Design the screw that closes both jaws of a self-centring vise. Distances are along its axis from the vise centre.

Two nuts run on it, M24 x 2, left-hand on the drive side and right-hand on the far side. Each is 34 mm long, including a soft threaded wiper 3 mm thick at each end, and travels between 13 and 197 mm from centre. They pull with up to 40 kN each, in opposite directions.

At the centre, thrust rings with a 25.2 mm bore sit in a 32.25 mm chamber. Their inner faces are at 0.5 and 3.5 mm towards the far side. O-rings of 25 x 1.5 seal at 7.5 mm each way and must slide on over the threads unharmed.

The operator drives it with a 12 mm hexagon socket at up to 100 Nm. An M16 x 1.5 left-hand stop screw, 18 mm long, goes into the far end, seating 188 mm from centre. Expect coolant, chips and moly paste. We build 400 a year.

The hexagon sets the steel: 100 Nm on 12 mm flats is about 307 MPa in shear. With hard thread flanks also needed, that leads to 31CrMoV9, turned and threaded one half at a time on the tailstock, then nitrided, with boss and journals ground.

Each thread runs from 12 to 188 mm, so 20.5 mm of nut thread still engages at full opening. There the pull passes round the M16 hole, where about 164 mm² of steel carries 244 MPa.

A boss 3 mm wide and 31.5 mm in diameter takes the thrust. The journals beside it are 25 mm, 1 mm over the thread, so the O-rings pass freely along the thread and then climb a 1.5 mm cone. The hexagon is 17 mm long and has a centre hole for the tailstock. On the far half are a shallow groove and a 21 mm waist, whose sloped sides lead the nut and its wipers across.

The model, in FreeCAD:

```python
"""Spindle."""

import FreeCAD as App
import Part
from FreeCAD import Vector
import math

PITCH = {3: 0.5, 6: 1, 8: 1.25, 12: 1.75, 16: 1.5}
TAP_DRILL = {3: 2.5, 6: 5, 8: 6.8, 12: 10.2, 16: 14.5}
DRILL_PAST, MOUTH = 4, 0.5  # pitches drilled beyond a thread; chamfer at a hole's mouth
SPINDLE_D = 24
THREAD_END = 188
THREAD_EDGE = 1.5
HEX_AF, HEX_L, HEX_EDGE, HEX_HOLE_D, HEX_HOLE_DEPTH = 12, 17, 0.8, 5, 8  # for an ISO 2725 socket
SEAM_X, SEAM_W, SEAM_DEPTH = 92, 0.8, 0.4
WAIST_X, WAIST_L, WAIST_D, ROOT_R = 99, 5.5, 21, 1.5  # both sides slope, to lead the nut and its wipers across
BOSS_D, BOSS_W, BOSS_X = 31.5, 3, 2
JOURNAL_D, JOURNAL_END, JOURNAL_CONE = 25, 10, 1.5  # the O-rings pass clear over the thread, then up a cone
STOP_THREAD = 16
STOP_TAP = 22


def polyline(*points):
    return Part.makePolygon([Vector(x, y, 0) for x, y in points]).Edges


def countersunk(point, direction, radius, mouth, depth):
    """A hole with a 60 degree countersink, going from point along direction."""
    hole = Part.makeCylinder(radius, depth, point, direction)
    sink = Part.makeCone(mouth, 0, mouth / math.tan(math.radians(30)), point, direction)
    return hole.fuse(sink)


r, root, journal, cone = SPINDLE_D / 2, SPINDLE_D / 2 - THREAD_EDGE, JOURNAL_D / 2, JOURNAL_END + JOURNAL_CONE
tip, corner, waist_end = -THREAD_END - HEX_L, HEX_AF / math.sqrt(3), WAIST_X + WAIST_L
near, far = BOSS_X - BOSS_W / 2, BOSS_X + BOSS_W / 2

# the waist's root arcs, tangent to its floor and its 45 degree sides
middle = WAIST_X + WAIST_L / 2
floor_end = waist_end - THREAD_EDGE - ROOT_R * math.tan(math.radians(22.5))
right = [Vector(floor_end + ROOT_R * math.sin(math.radians(a)),
                WAIST_D / 2 + ROOT_R * (1 - math.cos(math.radians(a))), 0) for a in (45, 22.5, 0)]
left = [Vector(2 * middle - p.x, p.y, 0) for p in reversed(right)]

section = Part.Wire(
    polyline((-THREAD_END, 0), (THREAD_END, 0), (THREAD_END, root), (THREAD_END - THREAD_EDGE, r),
             (waist_end, r), (right[0].x, right[0].y))
    + [Part.Arc(*right).toShape(),
       Part.LineSegment(right[2], left[0]).toShape(),
       Part.Arc(*left).toShape()]
    + polyline((left[2].x, left[2].y), (WAIST_X, r),
               (SEAM_X + SEAM_W, r), (SEAM_X + SEAM_W, r - SEAM_DEPTH), (SEAM_X, r - SEAM_DEPTH), (SEAM_X, r),
               (cone, r), (JOURNAL_END, journal), (far, journal), (far, BOSS_D / 2),
               (near, BOSS_D / 2), (near, journal), (-JOURNAL_END, journal), (-cone, r),
               (THREAD_EDGE - THREAD_END, r), (-THREAD_END, root), (-THREAD_END, 0)))
spindle = Part.Face(section).revolve(Vector(0, 0, 0), Vector(1, 0, 0), 360)

# the hexagon, its tip chamfered by a 45 degree cone
hexagon = Part.makePolygon([Vector(tip, corner * math.cos(math.radians(60 * i)), corner * math.sin(math.radians(60 * i)))
                            for i in range(6)] + [Vector(tip, corner, 0)])
drive = Part.Face(hexagon).extrude(Vector(HEX_L, 0, 0))
drive = drive.common(Part.makeCone(corner - HEX_EDGE, corner - HEX_EDGE + HEX_L, HEX_L,
                                   Vector(tip, 0, 0), Vector(1, 0, 0)))
spindle = spindle.fuse(drive).removeSplitter()

spindle = spindle.cut(countersunk(Vector(tip, 0, 0), Vector(1, 0, 0),
                                  HEX_HOLE_D / 2, HEX_HOLE_D / 2 + MOUTH, HEX_HOLE_DEPTH))
spindle = spindle.cut(countersunk(Vector(THREAD_END, 0, 0), Vector(-1, 0, 0),
                                  STOP_THREAD / 2, (STOP_THREAD + MOUTH) / 2, STOP_TAP))
spindle = spindle.cut(Part.makeCylinder(TAP_DRILL[STOP_THREAD] / 2, STOP_TAP + DRILL_PAST * PITCH[STOP_THREAD],
                                        Vector(THREAD_END, 0, 0), Vector(-1, 0, 0)))

result = spindle.removeSplitter()
Part.show(result)
```
